- Raised edge at the back of an animatronic figure's deck, behind its right arm. It stops a costume's hem or a dropped tool from sliding off.
- Datum: the top of the deck, with x and y from the cabinet's middle and y toward the back.
- The deck is plywood, 18 thick, and ends at y = 292. It can be reached from below until it goes into the cabinet.
- The edge should be guarded over at least 140, centred on x = -178, and at least 25 high.
- A hole for the arm's leads, 16 across, at x = -252 and y = 250, stays free.
- Only light knocks by hand. It can be seen through the clear back, so no fixings may show on top.
- Quantity: one.

This is a plain block, and the way it is fixed gives its height. With nothing allowed on top, I screw it from under the deck. A 4 x 40 screw leaves 22 above the 18 mm plywood. The pilots are 2.8 across and 23 deep, and a height of 28 keeps about 4 of wood over their points.

It is cut from 19 mm planed oak, 156 long. Set with its back just inside the deck's edge, it reaches forward to about y = 272, which is 14 clear of the lead hole. The two screws lie 96 apart, so the block can't turn, and each is 30 from an end, far enough not to split it.

The model, in CadQuery:

```python
"""Deck guard. Its origin is the middle of its underside, which lies on top of the deck at x = -178, y = 282."""

import cadquery as cq

BOARD = 19  # planed oak
GUARD_L = 156
GUARD_H = 28
GUARD_SCREWS = 96
SIDES = (-1, 1)


def drilled(d, depth):
    """A blind hole with the drill's point."""
    return (
        cq.Workplane("XZ")
        .polyline([(0, 0), (d / 2, 0), (d / 2, depth), (0, depth + 0.3 * d)])
        .close()
        .revolve(360, (0, 0), (0, 1))
    )


def pilot(d, depth):
    return drilled(round(0.7 * d, 1), depth)


guard = cq.Workplane("XY").box(GUARD_L, BOARD, GUARD_H, centered=(True, True, False))
for s in SIDES:
    guard = guard.cut(pilot(4, 23).translate((s * GUARD_SCREWS / 2, 0, 0)))

result = guard
```
